Eight of these wheels carry the front of a robot's two track belts, one on each end of an axle. That makes 800 a year.

Measure from the belt's centre plane. A bearing's inner ring, 21.4 mm across, ends at 20.5. The 15 mm axle goes on to 52, with an M8 thread in its end for a hex bolt on a 22 mm lock washer; bolt head and washer stand 6.9 high. Inboard of 31 stay within 25 mm diameter, to clear the frame and a circlip, whose eyes reach in to about 26. The belt's inner face runs at 70 mm radius. Its guide lugs reach out to 35 and its edge lies at 75.

A 3 mm cap, 64 mm in diameter, covers the bolt. It takes four M4 screws on a 48 mm circle and must lie below the wheel's outer face. The belt can load a wheel with 1.6 kN. Mud and kerbs are normal.

The wheel is clamped, not keyed, since it only idles. A 20 mm boss bears on the bearing's ring at 20.5 and the bolt seat lies at 52.5, half a millimetre past the axle's end, so the bolt always pulls the wheel tight.

The tread runs from 37 to 69, which leaves 2 mm to the lugs and 6 to the belt's edge. Its edges have 2 mm chamfers. The cap's seat is at 61: the bolt head ends at 59.4 below it, and the cap's face lies 5 mm inside the outer face, away from kerbs.

I turn it from 6061 bar, with tread, dish and bore in one chucking so that they run true. The web would then be 24 mm of solid metal. Nine pockets, 26 mm wide and 19 deep, are cut from the back and save about 245 g. They leave a 5 mm floor and 10 mm under the tread. From outside the wheel is closed, so mud finds no pockets there.

The part in CadQuery (millimetres):

```python
"""Large wheel."""

from math import radians, tan
import cadquery as cq

LARGE_R = 70
WHEEL_IN, WHEEL_OUT, WHEEL_SEAT, CAP_SEAT = 37, 69, 52.5, 61    # faces, from the belt's middle
HUB_CAP_PCD = 48
AXLE_D = 15
SEAT_LAND = 4.5
FRAME_GAP = 50
PITCH = 0.7
TAP_DRILL = 3.3

BORE_R = AXLE_D / 2
BOSS = FRAME_GAP / 2 - SEAT_LAND
BOSS_R = 10
DISH = 52
EDGE, RIM_EDGE = 0.3, 2    # chamfers

# From the bore, over the boss that bears on the inner ring, to the rim's outer edge
wheel = (
    cq.Workplane("XZ")
    .polyline([
        (BORE_R + EDGE, WHEEL_SEAT), (BORE_R, WHEEL_SEAT - EDGE),
        (BORE_R, BOSS + EDGE), (BORE_R + EDGE, BOSS),
        (BOSS_R - EDGE, BOSS), (BOSS_R, BOSS + EDGE),
        (BOSS_R, WHEEL_IN - 4), (14, WHEEL_IN),
        (LARGE_R - RIM_EDGE, WHEEL_IN), (LARGE_R, WHEEL_IN + RIM_EDGE),
        (LARGE_R, WHEEL_OUT - RIM_EDGE), (LARGE_R - RIM_EDGE, WHEEL_OUT),
        (DISH + 2, WHEEL_OUT), (DISH, CAP_SEAT),
        (15, CAP_SEAT), (15, WHEEL_SEAT),
    ])
    .close()
    .revolve(360, (0, 0, 0), (0, 1, 0))
)

# Blind tapped hole, with the tap drill's run-out and its 140 degree point
size, depth = 4, 9
core, floor = TAP_DRILL / 2, -(depth + round(3 * PITCH))
tap = (
    cq.Workplane("XZ")
    .polyline([
        (0, 0), (size / 2, 0), (size / 2, -depth), (core, -depth),
        (core, floor), (0, floor - core * tan(radians(20))),
    ])
    .close()
    .revolve(360, (0, 0, 0), (0, 1, 0))
    .val()
)
hub_cap_screws = (
    cq.Workplane("XY", origin=(0, 0, CAP_SEAT))
    .polarArray(HUB_CAP_PCD / 2, 10, 360, 4)
    .eachpoint(lambda loc: tap.moved(loc), useLocalCoordinates=True)
)

POCKET_D, POCKET_DEPTH = 26, 19  # in the back of a large wheel
pockets = (
    cq.Workplane("XY", origin=(0, 0, WHEEL_IN))
    .polarArray(47, 20, 360, 9)
    .circle(POCKET_D / 2)
    .extrude(POCKET_DEPTH)
)

result = wheel.cut(hub_cap_screws).cut(pockets)
```
